- Carries one driven wheel of a sprung four-wheeled robot, at rear right and front left. 80 a year.
- Datum: pivot axis at the arm's outer face; z outward, y up, wheel toward −x.
- Pivot shaft: 16.04 mm diameter, with a collar from z 0 outward, between fixed plates at z −40 and +1.
- Hub motor: axis at (−151.5, −47.5). It seats on z 0 with a 60 mm pilot, 10 mm long, and has six M6 threads on a 38 mm radius, the nearest 30° off the line to the pivot.
- Damper: M8 bolt at (−40, 27); the eye's middle lies at z −25.
- Fixed plastic stop block: starts at x 45.5, y −22 to −6. It must end the swing at 11° up and 3.5° down. Another arm's tail begins beyond x 77.5.
- Wheel load 400 N, 800 N over bumps, 79 mm outboard of z 0, with up to 320 N sideways at the ground, y −165.
- Rain and grit.

The wheel stands well outboard, so its load twists the arm: 800 N x 84 mm = 67 N·m. Just outside the hub the 10 mm plate is about 60 mm wide, which gives 3 x 67,000 / (60 x 10²) = 34 MPa. The side force bends it too; I estimate 115 MPa from the wheel's loads. If the damper took the whole bump, it would push with 800 x 151.5 / 48 = 2.5 kN, 20 mm inboard of the plate's middle. Those 50 N·m add up to 6 x 50,000 / (60 x 10²) = 50 MPa beside the hub. That makes 165 MPa at most, within the 240 MPa at which 6061-T6 yields.

I mill it from plate and cut the pivot bore and motor seat in one set-up, so that the wheel's axis lies parallel to the pivot.

Round the pivot the arm thickens to 38 mm for a long press fit. The tail keeps that thickness and forks over and under the stop block. If the block took the whole bump, it would see 800 x 151.5 / 51.5 = 2.35 kN on about 10 x 38 mm, or 6 MPa, which plastic bears.

The wheel end has a 47 mm radius, leaving 5.7 mm outside the M6 clearance holes. The damper's hole is tapped M8 through the plate.

The model, in CadQuery:

```python
"""Mirrored swing arm."""

import math
import cadquery as cq

CLEAR = {2.5: 2.9, 3: 3.4, 4: 4.5, 5: 5.5, 6: 6.6, 8: 9, 10: 11}  # ISO 273 medium
LEAD_IN = 0.3
WHEELBASE = 458
TYRE_R = 117.5
PIVOT_X, PIVOT_Z, PIVOT_BOSS_R, PIVOT_D = 77.5, 165, 27, 16
SWING_T = 10
SWING_HUB = 38
SWING_END_R = 47
MOTOR_PCR = 38
MOTOR_PILOT_R = 30
BUMP, DROOP = 11, 3.5  # degrees of swing
STOP_HALF = 32
STOP_Z = 151
STOP_H = 16
DAMPER_LOW = (117.5, 192)
AXLE = (WHEELBASE / 2 - PIVOT_X, TYRE_R - PIVOT_Z)  # from the pivot
SWING_TILT = math.degrees(math.atan2(AXLE[1], AXLE[0]))


def polar(r, angle, centre=(0, 0)):
    return centre[0] + r * math.cos(math.radians(angle)), centre[1] + r * math.sin(math.radians(angle))


def aim(a, b):
    return math.degrees(math.atan2(b[1] - a[1], b[0] - a[0]))


def lever(a, ra, b, rb):
    """Two round ends and their tangents."""
    lean = math.degrees(math.acos((ra - rb) / math.dist(a, b)))
    along = aim(a, b)
    return (
        cq.Workplane("XY")
        .moveTo(*polar(ra, along + lean, a))
        .threePointArc(polar(-ra, along, a), polar(ra, along - lean, a))
        .lineTo(*polar(rb, along - lean, b))
        .threePointArc(polar(rb, along, b), polar(rb, along + lean, b))
        .close()
    )


DAMPER_LUG = (DAMPER_LOW[0] - PIVOT_X, DAMPER_LOW[1] - PIVOT_Z)
ARM_BOLTS = [polar(MOTOR_PCR, SWING_TILT + 30 + 60 * k, AXLE) for k in range(6)]


def swung(x, z, angle):
    """Where a point of the chassis lies on the arm when the arm has swung up by angle."""
    return polar(math.hypot(x - PIVOT_X, z - PIVOT_Z), aim((PIVOT_X, PIVOT_Z), (x, z)) - angle)


def make_swing_arm():
    """The outer face is z = 0. The forked tail ends the travel on the stop block."""
    top, bottom = STOP_Z + STOP_H / 2, STOP_Z - STOP_H / 2
    # (x, y) or (x, y, corner radius)
    corners = [
        (0, 18),
        (*swung(20, top + 11, BUMP), 4),
        (*swung(20, top, BUMP), 2),
        (*swung(STOP_HALF + 8, top, BUMP), 5.5),
        (*swung(STOP_HALF + 8, bottom, -DROOP), 5.5),
        (*swung(20, bottom, -DROOP), 2),
        (*swung(20, bottom - 10, -DROOP), 4),
        (*swung(STOP_HALF + 16, bottom - 10, -DROOP), 10),
        (0, -18),
    ]
    tail = cq.Workplane("XY").polyline([c[:2] for c in corners]).close().extrude(-SWING_HUB)
    for x, y, *radius in corners:
        if radius:
            tail = tail.edges(cq.selectors.NearestToPointSelector((x, y, -SWING_HUB / 2))).fillet(radius[0])

    hub = (
        cq.Workplane("XY")
        .circle(PIVOT_BOSS_R)
        .extrude(-SWING_HUB)
        .union(tail)
        .edges("|Z")
        .filter(lambda e: e.Center().x < -5 and abs(math.hypot(e.Center().x, e.Center().y) - PIVOT_BOSS_R) < 0.01)
        .fillet(6)
    )

    plate = (
        lever((0, 0), PIVOT_BOSS_R, AXLE, SWING_END_R)
        .extrude(-SWING_T)
        .union(lever((DAMPER_LUG[0] - 6, 6), 20, DAMPER_LUG, 10).extrude(-SWING_T))
        .edges("|Z")
        .filter(
            lambda e: 10 < e.Center().x < 70
            and e.Center().y > 0
            and math.dist((e.Center().x, e.Center().y), DAMPER_LUG) > 10.1
        )
        .fillet(8)
    )

    return (
        plate.union(hub)
        .pushPoints([(0, 0)])
        .cskHole(PIVOT_D, PIVOT_D + 2 * LEAD_IN, 90)
        .pushPoints([AXLE])
        .cskHole(2 * MOTOR_PILOT_R, 2 * (MOTOR_PILOT_R + LEAD_IN), 90)
        .pushPoints(ARM_BOLTS)
        .hole(CLEAR[6])
        .pushPoints([DAMPER_LUG])
        .hole(8)
    )


result = make_swing_arm().mirror("YZ")
```
